This part closes one end of a folded 4 mm hood over a dredging auger and carries the skid that supports the auger's end. Taking the auger's axis as datum, the hood's inner faces are 97 mm behind, 65 in front and 126 above, with 5 mm bends; its front lip ends 50 above the axis and its rear skirt 82 below. The skid lies against the inside on four M8 bolts, 34 mm to each side, at 48 and 82 above, and its 40 mm bush stands 6 mm proud of it, towards this part. Auger and skids are lifted in from below as one unit. Half of a 2,500 N push comes in here, in gritty water; 80 a year.

The bush has to travel up past this plate, so a hole won't do: it needs a slot open at the bottom. The slot is 48 mm wide and ends 24 mm above the axis, leaving 4 mm around the 40 mm bush. Its top corners are rounded at 20 mm, which avoids a notch in the loaded plate.

The 1,250 N acts in the plate's own plane, so flat 6 mm 304, laser-cut and welded into the hood, is stiff enough without folds. The top corners have 5.5 mm radii to sit inside the hood's 5 mm bends. Below the lip, the front edge steps out by 4 mm to lie flush with the lip's outside.

Four 9 mm holes take the M8 bolts from outside, where a spanner reaches them. At the slot the lower edge is 66 mm below the axis behind and 46 in front.

The part in CadQuery (millimetres):

```python
"""Hood end. The auger's bush goes up its slot. x runs forward and z up from the floor; the auger's axis is at x = 346, z = 120, and y = 0 is the middle of the plate."""

import cadquery as cq

THIN = 3
SHEET = 4
STOUT = 5
PLATE = 6
BEND_R = {THIN: 4, SHEET: 5, STOUT: 6.5, PLATE: 9}  # inside radius for each thickness
CLEAR = {3: 3.4, 6: 6.6, 8: 9, 10: 11, 12: 13.5, 16: 17.5}  # ISO 273 medium
HOOD_X = (245, 415)
HOOD_Z = 250
LIP_Z = 170
SKIRT_Z = 38
END_ZS, END_SLOT = (54, 74), 48  # the lower edge behind and before the slot
END_BOLT_X, END_BOLT_ZS = 34, (202, 168)
TOOL_X = 346
AUGER_Z = 120
END_BUSH_D = 40


def plate(points, thickness):
    """A plate about y = 0 from a polygon in x and z; a point with a third number is rounded to that radius."""
    body = cq.Workplane("XZ").polyline([p[:2] for p in points]).close().extrude(thickness / 2, both=True)
    for x, z, radius in (p for p in points if len(p) == 3):
        body = body.edges("|Y").edges(cq.selectors.NearestToPointSelector((x, 0, z))).fillet(radius)
    return body


END_BOLT_SPOTS = [(TOOL_X + k * END_BOLT_X, z) for z in END_BOLT_ZS for k in (1, -1)]
HOOD_REAR, HOOD_FRONT, HOOD_TOP = HOOD_X[0] + SHEET, HOOD_X[1] - SHEET, HOOD_Z - SHEET  # inner faces
HOOD_CORNERS = [(x, HOOD_TOP, BEND_R[SHEET] + 0.5) for x in (HOOD_FRONT, HOOD_REAR)]

behind, before, crown = TOOL_X - END_SLOT / 2, TOOL_X + END_SLOT / 2, AUGER_Z + END_SLOT / 2
slot = [(behind, END_ZS[0], 4), (behind, crown, END_BUSH_D / 2), (before, crown, END_BUSH_D / 2), (before, END_ZS[1], 4)]
end = plate(
    [
        (HOOD_REAR, SKIRT_Z),
        *slot,
        (HOOD_X[1], END_ZS[1], 4),
        (HOOD_X[1], LIP_Z - 0.5),
        (HOOD_FRONT, LIP_Z - 0.5),
        *HOOD_CORNERS,
    ],
    PLATE,
)
bolt_holes = cq.Workplane("XZ").pushPoints(END_BOLT_SPOTS).circle(CLEAR[8] / 2).extrude(PLATE, both=True)

result = end.cut(bolt_holes)
```
